A drone's plastic hopper rests on load cells and must not fly off them when the aircraft drops. Design the bush for its two side ears, which are 370 mm apart.

Datum: top of the load cell, on which the ear rests. The ear is hollow and 17 mm tall, with 3 mm skins; the lower has a 12 mm hole and the upper one of 17 mm. A shoulder screw is tightened into the cell through both. Its shoulder is 8 mm across and 10 long, its head 13 across and 5.5 high.

The polyethylene grows and shrinks by about 1.5 mm between the ears, which must not push the cells sideways. Lift has to stay under 0.3 mm. Upward load is 110 N an ear. Wet, with fertiliser dust. 6,000 a year.

The screw must be tight on the cell while the hopper stays free, so the bush has to float under the screw's head. It is a stepped sleeve, turned and bored from 6061 bar and anodised against the fertiliser.

Its lower end fits the 12 mm hole and its body the 17 mm one, each with 0.09 mm of press. The step between them sits on the lower skin, so a rising hopper pushes the bush up against the screw's head, and the plastic never meets it.

The seat for the head is at 9.8 mm, under a 10 mm shoulder, which allows 0.2 mm of lift when the lower skin is exactly 3 mm thick. The hole round the shoulder is 9.6 mm, so there is 0.8 mm all round. Two ears together allow 1.6 mm of growth, just over what is asked. The upper bore is 15 mm, so the head has room to move as well, and it lies 1.5 mm below the ear's top.

The seat is 6.8 mm above the step, so the lift is 3.2 mm less the lower skin, and a skin left as moulded can easily be 0.3 mm out. At 3.3 mm the screw would clamp the hopper and spoil the weighing; at 2.7 mm the ear would lift by 0.5 mm. A stock screw's shoulder can also be 0.25 mm too long. So the hopper's designer is asked to have this skin moulded at least 3.2 mm thick and faced to between 3.0 and 3.1 mm, by the cutter that opens the 17 mm hole. The screw's shoulder is faced at its lower end to between 10.00 and 10.05 mm, and the bush's seat is held to 6.8 ± 0.03 mm above the step. The lift is then at least 10.00 - 3.1 - 6.83 = 0.07 mm, and at most 10.05 - 3.0 - 6.77 = 0.28 mm.

The model, in build123d:

```python
"""Ear cup."""

from functools import cache
from build123d import *

Z = Vector(0, 0, 1)
HOPPER_WALL = 3  # the lower skin is faced to 3.0 to 3.1 under the step
EAR_H = 17
CUP_D = 17
CUP_BORE = 15
CUP_SPIGOT_D = 12
CUP_HOLE = 9.6
SHOULDER_L = 10  # faced to 10.00 to 10.05


def outline(points, plane=Plane.XY):
    """A face through corners (x, y), or (x, y, radius) for a rounded one."""
    with BuildSketch() as sketch:
        corners = [p[:2] for p in points]
        turn = sum(a[0] * b[1] - a[1] * b[0] for a, b in zip(corners, corners[1:] + corners[:1]))
        Polygon(*(corners if turn > 0 else corners[::-1]), align=None)
        for x, y, radius in (p for p in points if len(p) == 3):
            fillet(sketch.vertices().sort_by_distance((x, y, 0))[0], radius)
    return plane * sketch.sketch


def turned(profile, mode=Mode.ADD, at=(0, 0)):
    """Revolves corners (radius, z) about an upright axis."""
    revolve(Pos(*at) * outline(profile, Plane.XZ), Axis((*at, 0), Z), mode=mode)


def cup_outside(height):
    r, spigot = CUP_D / 2 + 0.045, CUP_SPIGOT_D / 2 + 0.045
    return [(spigot - 0.5, 0.2), (spigot, 0.7), (spigot, HOPPER_WALL), (r - 0.5, HOPPER_WALL), (r, HOPPER_WALL + 0.5), (r, height)]


def cup_inside(height):
    """The seat for the screw's head is held to 6.77 to 6.83 above the step."""
    return [(CUP_BORE / 2 + 0.4, height), (CUP_BORE / 2, height - 0.4), (CUP_BORE / 2, SHOULDER_L - 0.2), (CUP_HOLE / 2, SHOULDER_L - 0.2)]


def cup(height):
    """Pressed through both walls of an ear. A shoulder screw keeps it on the load cell, with 0.2 of lift and 0.8 all round for the hopper to grow."""
    with BuildPart() as sleeve:
        turned([*cup_outside(height), *cup_inside(height), (CUP_HOLE / 2, 0.2)])
    return sleeve.part


@cache
def make_ear_cup():
    return cup(EAR_H)


result = make_ear_cup()
```
